Hold a small gearmotor flat on its circuit board, so that it can neither turn nor slide. Measure from the shaft's line, the gearhead's front face and the board's top.

The gearhead is 12 wide, 10 high and 9 long. It is an open frame of three plates, each 0.8 thick; the front of the middle one is 5 behind the front face. Between the plates, gears reach up to 9.2 above the board, and a post in one upper corner begins 3.8 from the shaft's line. The motor can behind it is round, 12 across, with flats at 10. The shaft is 5 above the board.

The board is 1.6 thick and ends 0.35 ahead of the front face. It may be drilled, and 3.4 mm is free beneath it. You may use 9 mm to each side of the shaft's line all along the motor, up to 3 ahead of the front face. From 1 ahead of the front face to 9 behind it you may use 15 mm to each side.

Torque peaks at 0.026 N m either way. The motor must be replaceable. One a year, indoors, on a slightly warm board.

A cap over the gearhead, screwed down on both sides, meets all this and comes off again. It is 14.4 wide and 11.5 long, with a 1.3 roof at the motor's own height of 10, so that it holds the gearhead down on the board. At the sides it has 0.1 of play.

Two things stop sliding. The rear wall follows the round can, so the gearhead's square corners can't pass it. Two ribs under the roof reach 0.7 down between the front and middle plates, with 0.1 at each end. They end 0.1 above the gears.

The ears take M2 screws 18.6 apart, put in from below, where their heads and washers fit in the 3.4 mm. At peak torque the gearhead heels on one lower edge and lifts the roof at the other side with 26 / 12 = 2.2 N. The nearer screw takes only 2.2 x 15.3 / 18.6 = 1.8 N of it. Nuts are pressed into hexagon pockets on top, 0.08 tight. Two 1.1 mm pegs, 24 apart, place the cap in the board.

It is PA12, tough and at ease on a warm board, printed seat down for true nut pockets.

CAD program (FreeCAD, mm):

```python
"""Motor saddle. For the N20 gearmotor, 12 x 10: square over the gearhead, and a rear wall that follows the can.

The shaft's line is on x = 0 and the board's top on z = 0. y = 0 is the middle of the saddle's length; y points ahead, and the gearhead's front face is at y = 4.75.
"""

import math
import FreeCAD as App
import Part
from FreeCAD import Vector

PITCH = 8
AXLE_SHORT = 0.4  # an axle is this much shorter than its pitches
LEAD_IN = 0.3
INPUT_AXLE_L = 3 * PITCH - AXLE_SHORT
BEVEL_NOSE = 4.2  # from the end of the driven axle to the point where its line meets the next shaft
END_PLAY = 0.05
MOTOR_W = 12
MOTOR_H = 10
GEARHEAD_L = 9
GEARHEAD_PLATE = 0.8
GEARHEAD_MIDDLE = 5  # front face to the middle plate
SHAFT_L = 10
SADDLE_W = 14.4
SADDLE_L = 11.5
SADDLE_EDGE = 0.5
SADDLE_PLAY = 0.1  # round the motor
SADDLE_ROOF = 1.3
SADDLE_KEY_H = 0.7  # rib between the gearhead's plates
SADDLE_PEG_SPAN = 24  # two pegs locate it in the board
EAR_D = 7.6
EAR_H = 4.2
EAR_EDGE = 0.4
EAR_Y = 0.6  # ahead of the middle of the saddle
EAR_FLARE = 25  # the ear's front edge leaves its round end at this angle and sweeps into the front corner of the body
SCREW_SPAN = 18.6
SCREW_HOLE = 2.2
NUT_AF = 4
NUT_POCKET = 1.5
NUT_GRIP = 0.08  # the nuts are pressed in
NUT_LEAD_IN = 0.15
PEG_D = 1.1
BOARD_T = 1.6
BOARD_GAP = 0.2
GEAR_Y = 9 * PITCH
INPUT_AXLE_Y = GEAR_Y - BEVEL_NOSE - INPUT_AXLE_L  # where the driven axle begins; like GEAR_Y, MOTOR_Y and SADDLE_Y, measured from the product's front edge
MOTOR_Y = INPUT_AXLE_Y - END_PLAY - SHAFT_L  # the gearhead's front face
SADDLE_Y = 29.4


def flip(point):
    return Vector(-point.x, point.y, point.z)


bay = GEARHEAD_MIDDLE - GEARHEAD_PLATE  # between the gearhead's front and middle plates
face = MOTOR_Y - SADDLE_Y
flare = math.radians(EAR_FLARE)
ear = Vector(SCREW_SPAN / 2, EAR_Y, 0)
root = ear - Vector(0, EAR_D / 2, 0)
tip = ear + Vector(EAR_D / 2, 0, 0)
shoulder = ear + Vector(math.sin(flare), math.cos(flare), 0) * (EAR_D / 2)
corner = Vector(SADDLE_W / 2 - SADDLE_EDGE, SADDLE_L / 2 - SADDLE_EDGE / 2, 0)

# middle of the arc that leaves the shoulder along the tangent and ends in the corner
tangent = Vector(-math.cos(flare), math.sin(flare), 0)
chord = corner - shoulder
sweep = shoulder + (tangent * chord.Length + chord) * (chord.Length / 2 / (chord.Length + tangent.dot(chord)))

outline = Part.Wire([
    Part.LineSegment(flip(root), root).toShape(),
    Part.Arc(root, tip, shoulder).toShape(),
    Part.Arc(shoulder, sweep, corner).toShape(),
    Part.LineSegment(corner, flip(corner)).toShape(),
    Part.Arc(flip(corner), flip(sweep), flip(shoulder)).toShape(),
    Part.Arc(flip(shoulder), flip(tip), flip(root)).toShape(),
])
ears = Part.Face(outline).extrude(Vector(0, 0, EAR_H))
ears = ears.makeFillet(EAR_EDGE, [e for e in ears.Edges if e.CenterOfMass.z > EAR_H - 0.01])

# M2 nuts
nut_r = (NUT_AF - NUT_GRIP) / 2 / math.cos(math.radians(30))
for center in (ear, flip(ear)):
    points = []
    for i in range(7):
        angle = math.radians(30 + 60 * (i % 6))
        points.append(center + Vector(nut_r * math.cos(angle), nut_r * math.sin(angle), EAR_H))
    nut = Part.Face(Part.makePolygon(points)).extrude(Vector(0, 0, -NUT_POCKET))
    ears = ears.cut(nut)
mouths = [
    e for e in ears.Edges
    if e.CenterOfMass.z > EAR_H - 0.01
    and math.hypot(abs(e.CenterOfMass.x) - ear.x, e.CenterOfMass.y - ear.y) < NUT_AF / 2
]
ears = ears.makeChamfer(NUT_LEAD_IN, mouths)

saddle = Part.makeBox(SADDLE_W, SADDLE_L, MOTOR_H + SADDLE_ROOF, Vector(-SADDLE_W / 2, -SADDLE_L / 2, 0))
saddle = saddle.makeFillet(SADDLE_EDGE, [e for e in saddle.Edges if e.CenterOfMass.z > 1])
saddle = saddle.fuse(ears).removeSplitter()

# over the can
can_r = MOTOR_W / 2 + SADDLE_PLAY
axis_z = MOTOR_H / 2
top = math.asin(axis_z / can_r)
low = Vector(can_r, 0, 0)
side = Vector(can_r, 0, axis_z)
bend = Vector(can_r * math.cos(top / 2), 0, axis_z + can_r * math.sin(top / 2))
flat = Vector(can_r * math.cos(top), 0, MOTOR_H)
can = Part.Wire([
    Part.LineSegment(flip(low), low).toShape(),
    Part.LineSegment(low, side).toShape(),
    Part.Arc(side, bend, flat).toShape(),
    Part.LineSegment(flat, flip(flat)).toShape(),
    Part.Arc(flip(flat), flip(bend), flip(side)).toShape(),
    Part.LineSegment(flip(side), flip(low)).toShape(),
])
saddle = saddle.cut(Part.Face(can).extrude(Vector(0, -SADDLE_L, 0)))

# over the gearhead
gearhead = Part.makeBox(
    MOTOR_W + 2 * SADDLE_PLAY, SADDLE_L, MOTOR_H,
    Vector(-MOTOR_W / 2 - SADDLE_PLAY, face - GEARHEAD_L - SADDLE_PLAY, 0),
)
saddle = saddle.cut(gearhead).removeSplitter()

added = []
key_y = face - GEARHEAD_PLATE - bay / 2
key_span = bay - 1 - 2 * SADDLE_PLAY
for y in (key_y - key_span / 2, key_y + key_span / 2):
    added.append(Part.makeBox(MOTOR_W / 2, 1, SADDLE_KEY_H, Vector(-MOTOR_W / 4, y - 0.5, MOTOR_H - SADDLE_KEY_H)))
for s in (-1, 1):
    saddle = saddle.cut(Part.makeCylinder(SCREW_HOLE / 2, EAR_H, Vector(s * SCREW_SPAN / 2, EAR_Y, 0)))
    peg_l = BOARD_T - BOARD_GAP
    added.append(Part.makeCylinder(PEG_D / 2, peg_l, Vector(s * SADDLE_PEG_SPAN / 2, EAR_Y, -peg_l)))
saddle = saddle.multiFuse(added).removeSplitter()
saddle = saddle.makeChamfer(LEAD_IN, [e for e in saddle.Edges if e.BoundBox.ZMax < -BOARD_T / 2])

result = saddle
Part.show(result)
```
